Closing the tail end of a clear-walled conveyor, this part lies on the outer faces of two 40 mm posts with centre lines 125 mm either side of the middle, each with an 8.2 mm groove for M8 nuts down its face. Heights count from the top of the frame rail: a lid lies at 300 mm, and the side panels, whose outer faces are 150 mm from the middle, end flush with the posts' outer faces. Through each post, 104 mm up, comes an M8 tension bolt that moves lengthwise and whose nut pulls 400 N against this part through a 16 mm washer; inside, the flights come within 2.8 mm of the posts' outer plane. Visitors should see the chain turn, at 10 to 35 °C, on five machines a year.

The panel must be clear and flat, and must stand being squeezed by the chain's tension. Polycarbonate sheet, 5 mm thick, is routed to 300 x 299.5 mm: wide enough to cover the side panels' edges and 0.5 mm short of the lid. Its corners have a 2 mm radius.

Six 10 mm holes lie on the post lines. Those at 35 and 280 mm take the fixing screws, those at 104 mm the tension bolts. The 2 mm of play lets the plastic grow more than the aluminium frame.

The tension nut presses on 122 mm² of panel, 3.3 MPa. Behind it the post's groove leaves about 69 mm² of backing, so the worst is 400 / 69 = 6 MPa, low for polycarbonate. Being flat, the panel keeps the flights' 2.8 mm.

The model, in build123d:

```python
"""Tail panel. Heights here count from the floor: the top of the frame rail lies at 330."""

from build123d import *

SIDES = (-1, 1)
PROFILE = 40
HALF = PROFILE / 2
M6 = 6
M8 = 8
BLOCK_WASHER_T = 3
SIDE_Y = 125
TOP_Z = 310
SHORT_TOP = 630
FRAME_Y = SIDE_Y + HALF
DECK_Z = TOP_Z + HALF
BED_Z = DECK_Z + 2 * PROFILE
BLOCK_FOOT_T = 16.5
PANEL_T = 5
PANEL_R = 2
PANEL_PLAY = 0.5
PANEL_HOLE = {M6: 7.5, M8: 10}  # oversize: polycarbonate grows more than the frame
PANEL_SCREWS_Z = (365, 610)
EYE_T = 9
EYE_Z = BED_Z + BLOCK_FOOT_T + BLOCK_WASHER_T + EYE_T / 2


def span(x, y, radius=0):
    """A rectangle between two x and two y."""
    with BuildSketch() as sketch:
        with Locations((sum(x) / 2, sum(y) / 2)):
            Rectangle(x[1] - x[0], y[1] - y[0])
        if radius:
            fillet(sketch.vertices(), radius)
    return sketch.sketch


def about(size):
    return (-size / 2, size / 2)


holes_z = (*PANEL_SCREWS_Z, EYE_Z)

with BuildPart() as panel:
    with BuildSketch():
        add(span(about(2 * (FRAME_Y + PANEL_T)), (DECK_Z, SHORT_TOP - PANEL_PLAY), PANEL_R))
        with Locations(*((s * SIDE_Y, z) for s in SIDES for z in holes_z)):
            Circle(PANEL_HOLE[M8] / 2, mode=Mode.SUBTRACT)
    extrude(amount=PANEL_T)

result = panel.part
```
